- Limits the sideways travel of a cart wheel that slides on its axle, and keeps its hub off the bearing.
- Datum: the step where the axle drops from its 25 mm wheel seat to a 20 mm journal. The step has a 0.8 mm fillet at its foot and a 0.5 mm chamfer at its edge.
- The bearing's inner ring, 28 mm across, starts 8.3 mm outboard of the datum and turns with the axle.
- The hub's face is 45 mm across; its 25 mm bore has a 1 mm chamfer. It must stop at the datum.
- Sideways knocks of up to 1 kN.
- Grease, water and grit.
- Two in each cart, 600 a year.

Everything here turns together, so a plain ring does the job, with no bearing surface and no fastening. It is shut in between the axle's step and the inner ring.

Its length is the gap, 8.3 mm. Stock tube of 32 x 5 mm in S235 is sawn to that length and zinc plated; nothing needs turning.

The tube's sizes suit both neighbours. The 22 mm bore passes over the journal and, when centred, clears the fillet by 0.2 mm, yet still catches the step. It has 1 mm of play all round on the journal, so the ring must be held centred while the bearing is pushed up to it. Left hanging, its edge rides on the fillet, and it can stand up to 0.8 mm off the step. The 32 mm outside overlaps the hub's face by 2.5 mm all round, beyond its chamfer.

A 1 kN knock goes on into the inner ring over about 190 mm², which is some 5 MPa.

CAD program (OpenSCAD, mm):

```openscad
// Float stop. Shut in between the end of the wheel's seat and the bearing's inner ring; it keeps the sliding wheel's hub off the bearing.

$fn = 96;

GAUGE = 350;
WHEEL_W = 30;
HUB_L = 15;
SPACER_D = 32;
SPACER_T = 5;
FLOAT = 4;
INNER_SHORT = 12.7;
HUB_X = (GAUGE + WHEEL_W) / 2 + HUB_L;
WIDTH = 500;
TUBE = 40;
SIDE_X = (WIDTH - TUBE) / 2;
SPACER_L = SIDE_X - INNER_SHORT - HUB_X;
FLOAT_STOP_L = SPACER_L - FLOAT;

module spacer(length) {
    linear_extrude(length)
        difference() {
            circle(SPACER_D / 2);
            circle(SPACER_D / 2 - SPACER_T);
        }
}

spacer(FLOAT_STOP_L);
```
